Design the fixed half of a hood hinge: a single ear, used in pairs.

The hood of our sweeper turns up by 35 degrees about two pins of 9.95 mm. At each pin a 10 mm thick rib of the hood sits between two ears, with 0.3 mm to spare on each side. The ears stand on a flat steel plate, and the pin's axis is 25 mm above it. The plate runs only 30 mm past the axis toward the rear.

Hood and gas strut together load a pin with less than 100 N in normal use, but the open hood will be leaned on. The place is dry most of the time and moves a few times a day.

Four ears per machine make 800 a year.

The load is small, so handling, welding and abuse set the size here. The ear is a flat piece of 6.35 mm S235, laser cut and welded upright on the plate, then coated with the frame.

It is 28 mm wide, which leaves 8.9 mm of steel on each side of the hole and a foot long enough to stand square while it is tacked. That foot ends 14 mm behind the axis, inside the 30 mm that the plate offers. The top is rounded with 13 mm corners, so no sharp corner is left where hands reach in. The laser still leaves sharp edges along both faces, and these are broken by about 0.5 mm before welding.

The 10.2 mm hole gives the pin 0.25 mm of play. That lets one pin pass two separately welded ears and the rib. A coat 0.08 mm thick would leave only 0.09 mm of it, so the holes are plugged while the frame is coated. The ear is symmetrical, so it fits in all four places.

The model, in CadQuery:

```python
"""Hood lug, drawn lying flat: the pin's axis is z, y points up from the plate, and the foot is at y = -25."""

import cadquery as cq

TURRET_Z = 1110
T6 = 6.35
PIN_HOLE = 10.2
HOOD_PIN = (1017, 1135)

high = HOOD_PIN[1] - TURRET_Z

plate = (
    cq.Workplane("XY")
    .polyline([(-14, -high), (14, -high), (14, 14), (-14, 14)])
    .close()
    .extrude(T6)
    .edges("|Z and >Y")
    .fillet(13)
    .faces(">Z")
    .workplane(origin=(0, 0, 0))
    .hole(PIN_HOLE)
)

result = plate
```
